- Closes a small gearbox against hair, and holds its motor and gear pins from above.
- Datum: the tray's top plane, z = 0, at the output shaft; the motor lies toward -y.
- Two 2 mm pins at y = -12.55 and -25.1 end at z = 8.9. Their gears reach z = 6.8.
- The largest gears have a radius of 10.4 mm. A half-round curb on the tray, 11.4 mm in radius, centres the lid.
- Motor: axis in the datum plane, front face at y = -40.1; can 20 mm wide, 15 high and 25 long; nose 6 mm across, 1.6 long.
- A crown gear on the rear pin is pushed up by the motor's pinion at y = -32.4. Its disc tops out at z = 4.3.
- Screws of 2.6 x 8 rise 6 mm through the tray at (±14.6, -20) and (±14.6, -47).
- Above: a roof at z = 10.6; ahead, a wall 13.1 mm from the shaft at z = 9.
- Pin load: a few newtons. 100,000 a year.

The lid has to hold two pins parallel and keep the gears in mesh, so I make it one stiff box. It is moulded in acetal, which keeps its size and lets a gear rub on it.

The walls are 1.5 mm thick. The room is 11.5 mm in radius, 0.1 mm outside the curb and about 1 mm clear of the gears. The ceiling lies at 7.5 mm, on the flat of the motor's can. An arch fits round the can, and a cross wall with a 6.1 mm saddle holds the nose.

The pins need more depth than a 1.5 mm roof gives. Small bosses below and above it make sockets that hold 1.9 mm of each pin, and reach only z = 10.

A 2.2 mm post stops 0.15 mm above the crown gear's disc, right over the pinion, so the gear can't climb out of mesh.

Four screw bosses stand at the sides. Everything inside opens downward, so one core forms it.

The part in CadQuery (millimetres):

```python
"""Gearbox lid. The brief's datum, at the output shaft in the tray's top plane (the split), lies at (0, 78, 36) here."""

import math
import cadquery as cq

DRAFT = 1
PILOT = 2.1
BOSS = 5.6
SEAT_T = 2  # plastic under a screw's head
PIN_D = 2
GEAR_PIN_L = 10
TURRET_Y = 78
WELL_TOP = 34
MODULE = 0.5
PINION_TEETH = 10
WHEEL_TEETH = 40
CENTRES = MODULE * (PINION_TEETH + WHEEL_TEETH) / 2 + 0.05
IDLER_Y, CROWN_Y = TURRET_Y - CENTRES, TURRET_Y - 2 * CENTRES
SPLIT_Z, CASE_HALF, CASE_WALL = WELL_TOP + SEAT_T, 13, 1.5  # the motor's axis lies in the split
HIGH_MESH = (4.4, 6.8)
CROWN_RING = (7.3, 8.6)
MOTOR = (20, 15)
NOSE = (6, 1.6)
MOTOR_Y = CROWN_Y - 15
HOOD_Y = 24
LID_SCREWS = [(x, y) for x in (-14.6, 14.6) for y in (31, 58)]


def lean(height, draft=DRAFT):
    return abs(height) * math.tan(math.radians(draft))


def post(points, d, z0, z1):
    """A round boss at each point, d across at z0 and narrowing to z1."""
    height = abs(z1 - z0)
    cone = cq.Solid.makeCone(d / 2, d / 2 - lean(height), height, cq.Vector(0, 0, z0), cq.Vector(0, 0, z1 - z0))
    return cq.Workplane("XY").pushPoints(points).eachpoint(lambda loc: cone.moved(loc))


def pilot(points, z0, z1):
    """The hole for a thread-forming screw at each point, with its lead-in at z0."""
    step = math.copysign(0.3, z1 - z0)
    hole = (
        cq.Workplane("XZ")
        .polyline([(0, z0), (PILOT / 2 + 0.3, z0), (PILOT / 2 + 0.03, z0 + step), (PILOT / 2 + 0.03 - lean(z1 - z0, 0.5), z1), (0, z1)])
        .close()
        .revolve(360, (0, 0, 0), (0, 1, 0))
        .val()
    )
    return cq.Workplane("XY").pushPoints(points).eachpoint(lambda loc: hole.moved(loc))


def hood(half, rear, z):
    """The case's outline, round about the turret and square at the rear, drafted from the split up to z."""
    return (
        cq.Workplane("XY", origin=(0, 0, SPLIT_Z))
        .moveTo(-half, rear)
        .lineTo(half, rear)
        .lineTo(half, TURRET_Y)
        .threePointArc((0, TURRET_Y + half), (-half, TURRET_Y))
        .close()
        .extrude(z - SPLIT_Z, taper=DRAFT)
    )


PIN_Z = SPLIT_Z - 1.1
CEILING = SPLIT_Z + MOTOR[1] / 2

top, inner, socket = CEILING + CASE_WALL, CASE_HALF - CASE_WALL, PIN_Z + GEAR_PIN_L + 0.1
lid = hood(CASE_HALF, HOOD_Y, top).faces(">Z").edges().chamfer(1)
lid = lid.cut(hood(inner, HOOD_Y + CASE_WALL, CEILING))

# holds the motor's nose
inset = lean(CEILING - SPLIT_Z, 0.5)
rib = (
    cq.Workplane("XY", origin=(0, MOTOR_Y + 0.85, CEILING))
    .rect(2 * inner + 1, CASE_WALL)
    .workplane(offset=SPLIT_Z - CEILING)
    .rect(2 * inner + 1 - 2 * inset, CASE_WALL - 2 * inset)
    .loft(ruled=True)
)
saddle = cq.Workplane("XZ", origin=(0, MOTOR_Y, SPLIT_Z)).circle((NOSE[0] + 0.1) / 2).extrude(-2)
lid = lid.union(rib).cut(saddle)

# keeps the crown gear down in its mesh
lid = lid.union(post([(0, CROWN_Y - CROWN_RING[0])], 2.2, CEILING, SPLIT_Z + HIGH_MESH[0] + 0.05))

# the section of the motor's can, about the height of the gearbox's split
rear_plane = cq.Workplane("XZ", origin=(0, HOOD_Y - 1, SPLIT_Z))
can = (
    rear_plane.circle(MOTOR[0] / 2 + 0.05)
    .extrude(-(CASE_WALL + 2))
    .intersect(cq.Workplane("XZ", origin=(0, HOOD_Y - 1, SPLIT_Z)).rect(2 * MOTOR[0], MOTOR[1]).extrude(-(CASE_WALL + 2)))
)
lid = lid.cut(can)

lid = lid.union(post(LID_SCREWS, BOSS, SPLIT_Z, top)).cut(pilot(LID_SCREWS, SPLIT_Z, CEILING))

gear_pins = [(0, IDLER_Y), (0, CROWN_Y)]
pin_holes = (
    cq.Workplane("XY", origin=(0, 0, SPLIT_Z + HIGH_MESH[1]))
    .pushPoints(gear_pins)
    .circle((PIN_D + 0.04) / 2)
    .extrude(socket - SPLIT_Z - HIGH_MESH[1])
)
lid = (
    lid.union(post(gear_pins, 4.4, CEILING, SPLIT_Z + HIGH_MESH[1] + 0.2))
    .union(post(gear_pins, 4.4, top, socket + 1))
    .cut(pin_holes)
)

result = lid
```
